A motor and brake on the side of a test table are surrounded by a frame, whose flat outer face needs a removable lid that keeps hands off the turning parts, 4.8 mm behind that face. The frame is 280 mm square with the upper corners cut by 75 mm and the lower by 10 mm, open over a 266 mm circle, and has four M4 threads at (±76, 118) and (±120, −120) mm from the circle's centre. Someone may lean on the lid with 300 N while the machine runs, and 20 a year are needed.

Stiffness sets the thickness: under a leaning hand the lid must not reach the parts that turn behind it. I take it as a disc resting on the edge of the 266 mm opening, with 300 N at its centre. At 4 mm thick it sinks 3.33 × 300 × 133² / (16π × 1.33 × 419,000) = 0.6 mm, well inside the 4.8 mm.

The outline matches the frame's, so no edge stands proud. The sheet also takes the M4 countersinks, 2.2 mm deep, and the heads lie flush.

It is laser cut from 5052 sheet, countersunk and painted. A flat blank needs no tooling, and four screws give quick access to the brake.

The model, in CadQuery:

```python
"""Left end plate."""

import cadquery as cq

CLEARANCE = {3: 3.4, 4: 4.5, 5: 5.5, 6: 6.6, 8: 9, 10: 11}
SUNK_HEAD = 2.24  # ISO 10642, times the thread

HEAD_W = 280
HEAD_TOP_CUT = 75
HEAD_LOW_CUT = 10
END_PLATE_T = 4
END_PLATE_SCREW_SIZE = 4
END_PLATE_SCREWS = [(76, 118), (-76, 118), (-120, -120), (120, -120)]

plate = (
    cq.Workplane("XY")
    .box(HEAD_W, HEAD_W, END_PLATE_T, centered=(True, True, False))
    .edges("|Z and >Y")
    .chamfer(HEAD_TOP_CUT)
    .edges("|Z and <Y")
    .chamfer(HEAD_LOW_CUT)
    .faces(">Z")
    .workplane(origin=(0, 0, 0))
    .pushPoints(END_PLATE_SCREWS)
    .cskHole(CLEARANCE[END_PLATE_SCREW_SIZE], SUNK_HEAD * END_PLATE_SCREW_SIZE, 90)
)

result = plate
```
